Two loose arms lie across the cradle of a panel lift and carry the plasterboard; 6,000 are needed a year. The sheet is 1.22 m wide, and its long edges must stay free for screwing.

Take the arm's middle as datum. Underneath, a locating plate is welded on, from 52 mm on the loading side to 57 mm on the other, and slides into a socket. A spring tab is fixed under the arm by two 4 mm blind rivets, 125 and 141 mm toward the loading side. On that side too, a 25 mm wide pad for the sheet's hook is welded on from 346 to 432 mm. The hook carries the sheet's edge 620 mm from the middle; count on 333 N there, square to the arm. The top face must lie 40 mm above the underside, level with the cradle's other supports.

Users carry the arms by hand, so weight counts, and nothing sharp may touch the board.

The top must lie 40 mm above the underside, and the load is bending. A 40 mm square tube suits both, and gives flat faces for the board above and the welded parts below. I take stock S235 tube with a 1.5 mm wall and 3 mm corners.

The worst section is at the edge of the locating plate, 52 mm from the middle. There 333 N has a lever of 568 mm: 189 Nm on 2,750 mm³ is 69 MPa. A thicker wall would only add weight.

The arm is 970 mm long. Under a centred sheet that leaves about 120 mm free at each long edge, end caps included, and still supports most of the width. The ends are cut square, so that a standard soft cap can cover them.

Sawing and one drilling jig make the whole part. Two 4.2 mm holes in the underside take the tab's rivets. They go through that wall only, so the face under the board stays whole.

The model, in CadQuery:

```python
"""Crossarm. It runs along z from its loading end at z = 0, so its middle is at z = 485; the underside faces +Y."""

import cadquery as cq

CROSSARM = 40
CROSSARM_WALL = 1.5
CROSSARM_R = 3
CROSSARM_L = 970
TAPER_L = 104
TAB_ROOT = 38
TAB_L = 62
TAB_RIVETS = (12, 28)
BLIND_D = 4
TAB_GAP = 1.2
TAB_AT = -TAPER_L / 2 - TAB_GAP - TAB_L - TAB_ROOT


def box_stock(w, h, wall, r, length):
    bore = (
        cq.Workplane("XY")
        .rect(w - 2 * wall, h - 2 * wall)
        .extrude(length)
        .edges("|Z")
        .fillet(r - wall)
    )
    return cq.Workplane("XY").rect(w, h).extrude(length).edges("|Z").fillet(r).cut(bore)


rivet_holes = (
    cq.Workplane("XZ", origin=(0, CROSSARM / 2, CROSSARM_L / 2 + TAB_AT))
    .pushPoints([(0, y) for y in TAB_RIVETS])
    .circle((BLIND_D + 0.2) / 2)
    .extrude(5, both=True)
)

tube = box_stock(CROSSARM, CROSSARM, CROSSARM_WALL, CROSSARM_R, CROSSARM_L).cut(rivet_holes)

result = tube
```
